This lid closes the gearbox in a toy robot's foot and holds the back of its motor. 400,000 a year. The case's rim is z = 0, z points out of the case; positions are x, y.

- Motor at (16, 12): 20.1 mm can with flats 15.1 mm apart facing ±y, from z -5.4 to 14.6, then a cap 1 mm smaller to z 19.6. Its rear boss is 6.1 mm; terminals at x ±6.6 from its axis.
- Fixed 2 mm shafts at (4.04, 13), (-4.58, 19), (-13.19, 13), reaching z 1.5. Their gears end at z -5.7, -3.0 and -0.3.
- Turning axle, 3 mm journal, at (-23.55, 11.25); gear ends at z -0.3. Outside, a wheel of 11.5 mm radius turns from z 2.8.
- Case pegs, 4 mm wide and 1 mm high, with 2.3 mm screws at (8.5, 23.2) and (-15, 23.8).
- A 3 mm mounting pin at (29.7, 14.5), shoulder at z 14.5.

A stalled wheel puts 14 N on the last gear's teeth. Dry indoor use, greased.

One ABS moulding can be motor cup, bearing plate and gear stop together.

The cup is 19.7 mm deep, 0.1 mm more than the motor needs. It tapers from 20.8 mm at its mouth to 20.3 mm at its floor, which leads the can in and then centres it: at the can's rear edge, z 14.6, the cup is 20.4 mm wide and leaves 0.15 mm a side. The floor is open for the boss and terminals.

The plate is 1.4 mm thick, with local bosses to 2.6 mm at the shafts. That stays 0.2 mm clear of the turning wheel. The three shaft seats are blind, 2.08 mm wide; the axle runs in a 3.15 mm hole.

Collars reach inward to 0.1 mm from each gear. The first is 5.6 mm long and stands only 12 mm from the motor's axis. The can's radius takes 10.05 mm of that, so a full collar of 2.1 mm radius would hit it, and I halve the collar.

A post 14.4 mm high takes the mounting pin.

The screw at (8.5, 23.2) has a 4.4 mm head, which would clear a plain outer wall of the cup by only 0.01 mm. The lid can shift 0.075 mm on its pegs, so the head could bite into that wall. The wall therefore has a relief round this screw, 4.9 mm wide at z 2.6 and open upward. It leaves 0.25 mm round the head, more than the shift. It takes 0.24 mm off the corner of the 1.15 mm wall, and 0.96 mm remains at the thinnest place.

The part in CadQuery (millimetres):

```python
"""Gear lid."""

import math
import cadquery as cq

WALL = 1.6
FILLET = 0.6  # in the inside corners of shells, bays and gearbox
PLAY = 0.15  # on the diameter, between a peg and its socket
LEAD = 0.3  # the chamfer on bores and pins
PIN_DRAFT = 0.8  # on bosses, ribs and cores
LEAD_IN = 10  # degrees
SCREW_CLEAR, SCREW_WELL, SCREW_BOSS, SCREW_PEG = 2.6, 4.9, 4.8, 4  # the holes and boss that a screw takes
PEG_H = 1  # each boss ends in a peg that centres the other half
SEAT_Z = PEG_H + WALL  # the screw head's seat above the parting face
SKY = 45  # above every shell
AXLE_D = 2
RUN = 0.15
SLIP = 0.08
MODULE = 0.5
SHIFT = 0.3
MOTOR_TEETH, WHEEL_TEETH, PINION_TEETH = 16, 32, 10
GEAR_W, GEAR_STEP, THRUST_D, END_PLAY = 2.4, 2.7, 4.2, 0.1  # each gear runs between two thrust collars
GATE_R, GATE_W = 4.3, 3  # the gears are gated in a sunk ring
WHEEL_D = 22.5  # the tyre as moulded, before it is stretched on its wheel; half of it is the axle's height
MOTOR_AT, GEAR_HEIGHTS = (-16, 12), (13, 19, 13, WHEEL_D / 2)
CASE_X, CASE_WALL, MOTOR_FACE_X, LID_H = 3.8, 1.2, 9.2, 2.6  # from the foot's middle plane
LID_RELIEF = 0.3
JOURNAL_D = 3
GEAR_ROOM_D = MODULE * (WHEEL_TEETH + 2 - 2 * SHIFT) + 0.6
CASE_SCREWS, LUG_AT, LUG_X, LUG_PIN_D = [(-8.5, 23.2), (15, 23.8)], (-29.7, 14.5), 10.6, 3
MOTOR_D = 20.1
MOTOR_FLATS = 15.1
MOTOR_L = 25
MOTOR_TAB_X = 6.6
MOTOR_BOSS_D = 6.1


def flipped(points):
    return [(-x, y) for x, y in points]


def slab(x0, x1, y0, y1, z0, z1, draft=PIN_DRAFT):
    """A drafted prism with sharp corners: the outline at z0, narrower at z1."""
    by = abs(z1 - z0) * math.tan(math.radians(draft))
    return (
        cq.Workplane("XY", origin=((x0 + x1) / 2, (y0 + y1) / 2, z0))
        .rect(x1 - x0, y1 - y0)
        .workplane(offset=z1 - z0)
        .rect(x1 - x0 - 2 * by, y1 - y0 - 2 * by)
        .loft(ruled=True)
    )


def post(x, y, d, z0, z1, draft=0.0):
    """A round post of diameter d at z0, narrower by its draft at z1."""
    plane = cq.Plane(origin=(x, y, z0), xDir=(0.6, 0.8, 0), normal=(0, 0, z1 - z0))
    height = abs(z1 - z0)
    if draft:
        body = cq.Solid.makeCone(d / 2, d / 2 - height * math.tan(math.radians(draft)), height)
    else:
        body = cq.Solid.makeCylinder(d / 2, height)
    return cq.Workplane(obj=body.moved(cq.Location(plane)))


def bore(x, y, d, z0, z1):
    """A hole from its chamfered mouth at z0 up to z1."""
    return post(x, y, d, z1, z0).union(post(x, y, d + 2 * LEAD + 0.2, z0 - 0.1, z0 + LEAD + 0.1, 45))


def gear_centres():
    """The three compound gears and the axle, each a centre distance behind the one that drives it."""
    centres = [MOTOR_AT]
    for z, teeth in zip(GEAR_HEIGHTS, (MOTOR_TEETH, PINION_TEETH, PINION_TEETH, PINION_TEETH)):
        centres.append((centres[-1][0] + math.sqrt((MODULE * (teeth + WHEEL_TEETH) / 2) ** 2 - (z - centres[-1][1]) ** 2), z))
    return centres[1:]


def wheel_face(stage):
    """The outer face of a stage's wheel, above the case's parting face."""
    return GEAR_STEP * (4 - stage)


def can(x, y, by, z0, z1, r):
    """The motor's outline, `by` larger at z0 and drafted toward z1, its top rounded into its flanks."""
    half = MOTOR_FLATS / 2 + by
    return (
        post(x, y, MOTOR_D + 2 * by, z0, z1, PIN_DRAFT)
        .intersect(slab(x - MOTOR_D, x + MOTOR_D, y - half, y + half, z0 - 0.01, z1 + 1))
        .faces(">Z").edges().fillet(r)
    )


def gate_well(deep):
    """A sunk ring that gives room to the vestige of a gear's gate."""
    low, high = GATE_W / 2, GATE_W / 2 - deep / 2
    return (
        cq.Workplane("XZ")
        .polyline([(GATE_R + low, 0), (GATE_R + high, deep), (GATE_R - high, deep), (GATE_R - low, 0)])
        .close()
        .revolve(360, (0, 0, 0), (0, 1, 0))
    )


def gear_lid():
    """The flat half of the gearbox, with the motor's cup; x runs forward."""
    centres, screws, (motor, lug) = flipped(gear_centres()), flipped(CASE_SCREWS), flipped([MOTOR_AT, LUG_AT])
    floor, bores = MOTOR_L - MOTOR_FACE_X + CASE_X + 0.1, (AXLE_D, AXLE_D, AXLE_D, JOURNAL_D)

    lid = can(*motor, 1.5, 0, floor + CASE_WALL, CASE_WALL)
    for at in centres:
        lid = lid.union(post(*at, GEAR_ROOM_D + 2 * CASE_WALL + 0.3, 0, CASE_WALL + 0.2))
    for at, d in zip(centres, bores):
        lid = lid.union(post(*at, d + 2.4, 0, LID_H))
    for at in screws:
        lid = lid.union(post(*at, SCREW_BOSS + 1.4, 0, SEAT_Z))
    lid = lid.union(post(*lug, LUG_PIN_D + 3.8, 0, LUG_X + CASE_X, PIN_DRAFT))
    lid = lid.cut(can(*motor, 0.36, -0.4, floor, FILLET))

    ends = [wheel_face(k) - GEAR_W - GEAR_STEP * (k < 3) - END_PLAY for k in range(4)]
    collars = [post(*at, THRUST_D + d - AXLE_D, 0, -end, PIN_DRAFT) for at, d, end in zip(centres, bores, ends)]
    x = centres[0][0]
    collars[0] = collars[0].intersect(slab(x - 5, x + 0.4, 0, 30, 0.1, -ends[0] - 1))  # halved, to pass the motor
    for k in (0, 1):  # cut back to the room of the next wheel
        collars[k] = collars[k].cut(post(*centres[k + 1], GEAR_ROOM_D - 0.1, 0.1, -ends[k] - 1, -PIN_DRAFT))
    for collar in collars:
        lid = lid.union(collar)

    for at, end in zip(centres[:3], ends):
        lid = lid.cut(bore(*at, AXLE_D + SLIP, -end, WALL))
    lid = lid.cut(bore(*centres[3], JOURNAL_D + RUN, -ends[3], SKY))
    lid = lid.cut(gate_well(LID_RELIEF).translate((*centres[3], 0)))

    for at in screws:
        lid = lid.cut(post(*at, SCREW_PEG + PLAY, PEG_H, -0.3, -LEAD_IN))  # flared, to lead the other half's pegs in
        lid = lid.cut(post(*at, SCREW_CLEAR, PEG_H, SKY))
    lid = lid.cut(post(*screws[0], SCREW_WELL, SEAT_Z, SKY, -PIN_DRAFT))  # relieves the motor cup's wall for the head of the screw beside it

    lid = lid.cut(post(*motor, MOTOR_BOSS_D + 0.1, floor - 0.3, SKY))
    lid = lid.cut(post(*lug, LUG_PIN_D - 0.1, CASE_WALL, SKY, -PIN_DRAFT))
    for way in (1, -1):
        lid = lid.cut(post(motor[0] + way * MOTOR_TAB_X, motor[1], 3, floor - 0.3, SKY))
    return lid


result = gear_lid()
```
